The traction motor of a driverless pallet stacker drives its wheel through a gear case. This gear sits on the motor's shaft and makes the first reduction.
- Ratio 4:1, at 75 mm between the axes. The mating wheel is 18 mm wide, and will be cut to match.
- Motor torque: 5 N m continuous and 15 N m peak, at up to 3,000 rpm, in both directions. A 16 N m brake acts on the same shaft.
- Shaft: 14 mm, with a 5 x 5 x 16 mm parallel key standing 2 mm proud. The gear sits between a shoulder, where the shaft grows to 35 mm, and a circlip 20 mm from it.
- The motor is fitted with the gear already on it, through the shaft seal that runs on the 35 mm part.
- It runs in gear oil.
- 150 a year.

Ratio and distance give a pitch diameter of 30 mm, so the module is the choice. Module 2 would mean 15 teeth, which are undercut. Module 1 would mean 30 small ones. I take module 1.5 with 20 teeth. The tips are then 33 mm across. The seal's free lip is about 1 mm smaller than its 35 mm shaft, so they pass it with about 0.5 mm all round. Sharp tooth ends would cut the lip at a touch, so both ends have a 0.5 mm chamfer round the tips.

The brake loads the teeth most: 16 N m / 15 mm = 1,070 N. Over the wheel's 18 mm that bends a tooth by about 1,070 / (18 x 1.5 x 0.32) = 124 MPa. Wear at 3,000 rpm matters more, so the gear is 16MnCr5, hobbed, case-hardened and ground.

It is 20 mm wide, which fills its seat on the shaft and is 1 mm more than the wheel on each side. The chamfers take half of that at the tips, so errors in height of up to 0.5 mm cost no contact. Between the keyway and the tooth roots 3.5 mm of steel remains. The teeth are thinned by 0.12 mm for backlash.

CAD program (CadQuery, mm):

```python
"""Motor pinion."""

import math
import cadquery as cq


def sin(degrees):
    return math.sin(math.radians(degrees))


def cos(degrees):
    return math.cos(math.radians(degrees))


def tan(degrees):
    return math.tan(math.radians(degrees))


KEY = {14: (5, 5, 3), 20: (6, 6, 3.5), 35: (10, 8, 5)}  # DIN 6885: width, height, depth in the shaft
KEYWAY_PLAY = 0.05  # D10, in a hub
SPUR_MODULE = 1.5
MOTOR_TEETH = 20
BACKLASH = 0.12
MOTOR_PINION_W = 20
TIP_CHAMFER = 0.5  # at both ends, which pass the lip of the shaft seal


def polar(r, angle):
    return r * cos(angle), r * sin(angle)


def teeth(module, count):
    """An involute spur gear of 20 degrees, with a tooth on the x axis."""
    pitch_r = module * count / 2
    base_r, tip_r, root_r = pitch_r * cos(20), pitch_r + module, pitch_r - 1.25 * module

    def half_angle(r):
        roll = math.acos(min(base_r / r, 1))
        return math.degrees((math.pi * module / 2 - BACKLASH) / (2 * pitch_r) + tan(20) - math.radians(20) - math.tan(roll) + roll)

    form_r = max(base_r, root_r + 0.3 * module)
    flank = [(root_r, half_angle(form_r) + math.degrees(0.15 * module / root_r)), *((r, half_angle(r)) for r in (form_r, pitch_r, tip_r))]
    outline = cq.Workplane("XY").moveTo(*polar(root_r, -flank[0][1]))
    for k in range(count):
        rising = [polar(r, 360 * k / count - a) for r, a in flank]
        falling = [polar(r, 360 * k / count + a) for r, a in reversed(flank)]
        onward = polar(root_r, 360 * (k + 1) / count - flank[0][1])
        outline = (
            outline.lineTo(*rising[1])
            .threePointArc(rising[2], rising[3])
            .lineTo(*falling[0])
            .threePointArc(falling[1], falling[2])
            .lineTo(*falling[3])
            .lineTo(*onward)
        )
    return outline.close()


def keyway_top(shaft):
    """From the axis to the floor of a hub's keyway."""
    wide, high, deep = KEY[shaft]
    return shaft / 2 + high - deep + 0.3


def keyed_bore(shaft, length):
    keyway = cq.Workplane("XY").box(keyway_top(shaft), KEY[shaft][0] + KEYWAY_PLAY, length, centered=(False, True, False))
    return cq.Workplane("XY").circle(shaft / 2).extrude(length).union(keyway)


def spur_gear(module, count, wide, shaft):
    return teeth(module, count).extrude(wide).cut(keyed_bore(shaft, wide))


def make_motor_pinion():
    tip_r = SPUR_MODULE * (MOTOR_TEETH / 2 + 1)
    # a chamfered blank, 1 mm clear of the tips
    blank = cq.Workplane("XY").circle(tip_r + 1).extrude(MOTOR_PINION_W).edges("%CIRCLE").chamfer(TIP_CHAMFER + 1)
    return blank.intersect(spur_gear(SPUR_MODULE, MOTOR_TEETH, MOTOR_PINION_W, 14))


result = make_motor_pinion()
```
